- Free roller under the toe of a toy robot's foot; the driven wheels are 49.5 mm behind it.
- It turns on a steel pin, 2 mm across, 6 mm above the floor.
- The foot's bearing lugs leave 16.8 mm between them, and the opening in the sole is 13.6 mm long and 16.6 mm wide.
- Speed 0.17 m/s on hard floors. When the robot turns on the spot, the roller is dragged sideways.
- Worst load: 55 N, when a child leans on the toy.
- Dust and hair; no upkeep or oiling by the user.
- 200,000 a year, two in each toy.

The pin's height fixes the diameter at 12 mm. What remains is to make it roll freely and also slide, because a turn of the robot drags it sideways. A rubber tyre would grip and hold the turn back, so the roller is bare acetal, which slides on floors and runs dry on steel.

I make it 16 mm long, which leaves 0.3 mm at each end in the sole's opening. The bore is 2.2 mm, and 55 N over 2 x 15.4 mm is only 1.8 MPa.

A solid drum would sink and cool slowly. Instead there is a 1.3 mm rim and a hub with a 1.2 mm wall, joined by a 1.6 mm web in the middle. The mould parts at that web, so the rim tapers by 1° toward both ends. It therefore touches the floor near its middle, which eases turning. Both mouths of the bore have a lead-in for the pin.

The part in CadQuery (millimetres):

```python
"""Roller, drawn standing on end: the pin's axis is z, and one end lies at z = 0."""

import math
import cadquery as cq

WALL = 1.6
DRAFT = 1
PLAY = 0.2  # running fits
LEAD_IN = 0.3  # at the mouth of a bore
SHAFT = 2
ROLLER_D = 12
ROLLER_W = 16


def rise(angle):
    return math.tan(math.radians(angle))


d = ROLLER_D
width = ROLLER_W
hole = SHAFT + PLAY
hub_wall = 1.2

r, hub, lean = d / 2, hole / 2 + hub_wall, width / 2 * rise(DRAFT)
low, high = (width - WALL) / 2, (width + WALL) / 2
drum = (
    cq.Workplane("XZ")
    .polyline(
        [
            (hole / 2, LEAD_IN),
            (hole / 2 + LEAD_IN, 0),
            (hub, 0),
            (hub + lean, low),
            (r - 1.3 - lean, low),
            (r - 1.3, 0),
            (r - lean, 0),
            (r, width / 2),
            (r - lean, width),
            (r - 1.3, width),
            (r - 1.3 - lean, high),
            (hub + lean, high),
            (hub, width),
            (hole / 2 + LEAD_IN, width),
            (hole / 2, width - LEAD_IN),
        ]
    )
    .close()
    .revolve(360, (0, 0, 0), (0, 1, 0))
)

result = drum
```
